Each side of an indoor delivery robot needs a rocker that shares its load between a drive wheel and a front castor, 4,000 a year. From its pivot (mm forward, up) it swings ±6° on a 12 mm pin in two bushes, 14 outside with 1 mm flanges, between walls 36.3 apart; it holds a 15 mm axle at (−125, 6.5), secured by a nut and an M6 set screw, a 6 mm brake pin 30 from the axle toward the pivot, and a damper fork with a 5.4 slot and 8 mm pin at (−97, 28), carries a castor plate on a seat 57 up with M6 screws 27 and 56 ahead, and stops against a 14 mm rubber sleeve at (0, 35). The front passes a slot 34 wide, ending 41 ahead, in a plate 17 to 23 up; the tyre, 64 outboard, brings 540 N on a sill, and the castor, 23 outboard and 83 ahead, 800 N.

The overhung wheel sets the shape: 540 N × 64 mm twists the arm with 35 N m. Die-cast A380 suits 4,000 a year and lets ribs go where they work. The die parts on the middle plane, and both halves are alike.

- The beam is 25 mm deep and 26 wide, with 3 mm diagonal ribs on a central web, which resist twist better than straight ones.
- The pivot and axle bosses are 34 mm wide: with the bush flanges, 36 mm between the walls.
- A 5 mm lug enters the damper's fork.
- Two prongs, each 10.7 mm from the sleeve's centre line, meet the rubber at 6°: 35 × sin 6° + 7. A gusset backs the rear prong.
- The gooseneck's front lies 35 mm ahead, 6 mm short of the slot's end. Its seat is milled after casting, since it sets the castor's angle, and takes M6 threads 14 mm deep.

The axle, bush and pin holes are machined to size.

CAD program (build123d, mm):

```python
"""Swing arm."""

import math
from build123d import *

SUB = Mode.SUBTRACT
SIDES = (1, -1)
CHASSIS_Z = 93
LEAD_IN = 0.4  # at the mouths of reamed seats
CASTOR_SPACER_L = 40
WHEEL_D = 165
AXLE_D = 15
BRAKE_PIN_AT = 30
BRAKE_PIN_D = 6
ARM_W = 34
ARM_WEB = 5
ARM_SWING = 6
ARM_BEAM, ARM_BOSS_D, ARM_RIB, ARM_RIB_PITCH, ARM_CORE_AT = (25, 26), 26, 3, 21, (50, 6.5)
NOSE_SEAT, NOSE_ROOT, NOSE_NECK, NOSE_TIP, NOSE_DEPTH, NOSE_SCREWS, NOSE_THREAD = CHASSIS_Z + CASTOR_SPACER_L, 15, 35, 62, 21, (27, 56), 14  # the nose rises through the chassis; lengths ahead of the pivot
NOSE_STOCK = 0.5
PIVOT = (-125, 76)
PIVOT_BUSH_D = 14
DAMPER_Y = -28
DAMPER_Z = (104, 218)
EYE_D = 8
STOP_RISE, STOP_D, STOP_GUSSET = 35, 14, 28
PITCH = {3: 0.5, 4: 0.7, 5: 0.8, 6: 1}


def sind(angle):
    return math.sin(math.radians(angle))


def tand(angle):
    return math.tan(math.radians(angle))


def block(x, y, z):
    """A box between pairs of coordinates."""
    return Solid.make_box(x[1] - x[0], y[1] - y[0], z[1] - z[0], Plane((x[0], y[0], z[0])))


def slab(plane, width, height, radius, depth, draft=0.0):
    """A rounded rectangle on a plane, drawn out along its normal; it widens by draft."""
    with BuildPart() as p:
        for rise in (0, depth):
            grow = rise * tand(draft)
            with BuildSketch(plane.offset(rise)):
                RectangleRounded(width + 2 * grow, height + 2 * grow, radius + grow)
        loft(ruled=True)
    return p.part


def peg(at, way, d, length, draft=0.0):
    """A round boss, well or pin from its tip, which widens by draft."""
    if draft:
        return Solid.make_cone(d / 2, d / 2 + length * tand(draft), length, Plane(at, z_dir=way))
    return Solid.make_cylinder(d / 2, length, Plane(at, z_dir=way))


def lead_ins(places, way, d):
    """Chamfers at the mouths of a seat; way points out of the metal."""
    return [Solid.make_cone(d / 2, d / 2 + 2 * LEAD_IN, 2 * LEAD_IN, Plane(Vector(at) - Vector(way) * LEAD_IN, z_dir=way)) for at in places]


def outline(plane, points, radii):
    """A polygon with a radius at each corner."""
    with BuildSketch() as s:
        Polygon(*points, align=None)
        for point, radius in zip(points, radii):
            if radius:
                fillet(s.vertices().sort_by_distance((*point, 0))[0], radius)
    return plane * s.sketch.face()


def tapped(at, way, d, depth):
    """A blind tapped hole: the thread, three pitches of drilled hole, and the drill's point."""
    core, end = (d - PITCH[d]) / 2, depth + 3 * PITCH[d]
    section = outline(Plane.XZ, [(0, 0), (d / 2, 0), (d / 2, depth), (core, depth), (core, end), (0, end + core * tand(31))], ())
    return Plane(at, z_dir=way).location * Solid.revolve(section, 360, Axis.Z)


def arm_points():
    """The axle, the damper's eye and the brake's pin, from the pivot; x runs forward."""
    axle = Vector(PIVOT[0], WHEEL_D / 2 - PIVOT[1])
    return tuple(axle)[:2], (PIVOT[0] - DAMPER_Y, DAMPER_Z[0] - PIVOT[1]), tuple(axle - axle.normalized() * BRAKE_PIN_AT)[:2]


def arm_pockets(beam):
    """Triangles between diagonal ribs, which take the twist from the overhung wheel."""
    half, floor = ARM_BEAM[0] / 2 - ARM_RIB / 2, 1.8
    with BuildPart() as p:
        for k in range(5):
            u, v = (k - 2) * ARM_RIB_PITCH, half * (-1) ** k
            with BuildSketch(Plane(beam).offset(floor)) as s:
                Polygon((u, v), *[(u + way * ARM_RIB_PITCH, -v) for way in SIDES][:: -((-1) ** k)], align=None)
                offset(amount=-ARM_RIB / 2 - 0.4, kind=Kind.INTERSECTION)
                fillet(s.vertices(), 2)
            extrude(amount=ARM_BEAM[1] / 2, taper=-2)
        fillet(p.edges().group_by(Axis.Z)[0], 1)
    return p.part


def arm_nose():
    """One half of the gooseneck that carries the castor's plate, with stock on its seat: a rim on a web, and a round boss for each screw."""
    top, half, floor, wall = NOSE_SEAT - PIVOT[1] + NOSE_STOCK, ARM_BEAM[1] / 2, 2, 4
    throat, left, right = top - NOSE_DEPTH, NOSE_ROOT + wall - 0.5, NOSE_NECK - wall
    rim = [(0, -11), (20, -6), (NOSE_NECK, 18), (NOSE_NECK, throat), (NOSE_TIP, throat), (NOSE_TIP, top), (NOSE_ROOT, top), (NOSE_ROOT, 16), (0, 9)]
    pockets = [[(13.5, -3.5), (17.5, -2.5), (right, 19), (right, throat), (left, throat), (left, 13), (11, 9.5)],
               [(left, throat + wall), (NOSE_TIP - wall, throat + wall), (NOSE_TIP - wall, top - wall - NOSE_STOCK), (left, top - wall - NOSE_STOCK)]]
    with BuildPart() as p:
        extrude(outline(Plane.XY.offset(half), rim, (0, 10, 10, 5, 3, 1.5, 2, 3, 0)), half, dir=(0, 0, -1), taper=-1.5)
        for points in pockets:
            extrude(outline(Plane.XY.offset(floor), points, [0.8] * len(points)), half, dir=(0, 0, 1), taper=-1.5, mode=SUB)
        add([peg((x, throat + 3, 0), (0, 1, 0), 12, NOSE_DEPTH - 6) for x in NOSE_SCREWS])
        split(bisect_by=Plane.XY)
    return p.part


def arm_blank(cored=True):
    """As cast: two bosses, a cross-ribbed beam between them, a boss for the brake's pin, a lug for the damper, a fork round the stop with a gusset behind it, and the nose."""
    axle, eye, pin = arm_points()
    beam = Pos(axle[0] / 2, axle[1] / 2) * Rot(0, 0, math.degrees(math.atan2(-axle[1], -axle[0])))
    length, gap, (depth, width) = math.hypot(*axle), STOP_RISE * sind(ARM_SWING) + STOP_D / 2, ARM_BEAM
    with BuildPart() as p:
        with BuildSketch():
            with Locations(eye):
                Circle(9)
            Polygon((eye[0] - 8.8, eye[1] + 1), (eye[0] - 12, eye[1] - 16), (eye[0] + 26, eye[1] - 24), (eye[0] + 7, eye[1] + 5), align=None)
            Polygon((10, 0), (NOSE_ROOT + 1, 14), (NOSE_ROOT + 1, STOP_RISE - 11), (-gap - 4, STOP_RISE - 11), (-gap - 4, STOP_RISE + 6),
                    (-gap - 4 - STOP_GUSSET, ARM_BEAM[0] / 2), (-10, 0), align=None)
        extrude(amount=ARM_WEB / 2)
        add(slab(Plane(beam * Pos(0, 0, width / 2) * Rot(180, 0, 0)), length, depth - 0.6, 1, width / 2, 2))
        add(arm_pockets(beam), mode=SUB)
        add(arm_nose())
        for side in SIDES:
            add(slab(Plane((side * (gap + 3), STOP_RISE - 3, 8), z_dir=(0, 0, -1)), 5.6, 22, 1.5, 8, 1.5))
        add(slab(Plane((0, STOP_RISE - 12, 7.5), z_dir=(0, 0, -1)), 2 * gap + 6, 4.4, 1.5, 7.5, 1.5))
        add([peg((*at, ARM_W / 2), (0, 0, -1), ARM_BOSS_D, ARM_W / 2, 1.5) for at in (axle, (0, 0))])
        add(peg((*pin, width / 2), (0, 0, -1), 12, width / 2, 1.5))
        add([beam * peg((way * ARM_CORE_AT[0], ARM_CORE_AT[1], 1.8), (0, 0, 1), 4.4, ARM_W / 2, 2) for way in SIDES], mode=SUB)
        if cored:
            add([peg((*at, 0), (0, 0, 1), d - 1.4, ARM_W / 2, 1.5) for at, d in ((axle, AXLE_D), ((0, 0), PIVOT_BUSH_D), (pin, BRAKE_PIN_D))], mode=SUB)
        mirror(about=Plane.XY)
    return p.part


axle, eye, pin = arm_points()
with BuildPart() as p:
    add(arm_blank(False))
    add([peg((*at, -20), (0, 0, 1), d, 40) for at, d in ((axle, AXLE_D), ((0, 0), PIVOT_BUSH_D), (eye, EYE_D), (pin, BRAKE_PIN_D + 0.2))], mode=SUB)
    for side in SIDES:
        add(lead_ins([(*axle, side * ARM_W / 2)], (0, 0, side), AXLE_D) + lead_ins([(0, 0, side * ARM_W / 2)], (0, 0, side), PIVOT_BUSH_D), mode=SUB)
    add(peg((*axle, 0), (0, 1, 0), 6, ARM_BOSS_D / 2 + 2), mode=SUB)
    seat = NOSE_SEAT - PIVOT[1]
    add([block((0, 2 * NOSE_TIP), (seat, seat + 5), (-ARM_W, ARM_W)), *(tapped((x, seat, 0), (0, -1, 0), 6, NOSE_THREAD) for x in NOSE_SCREWS)], mode=SUB)

result = p.part
```
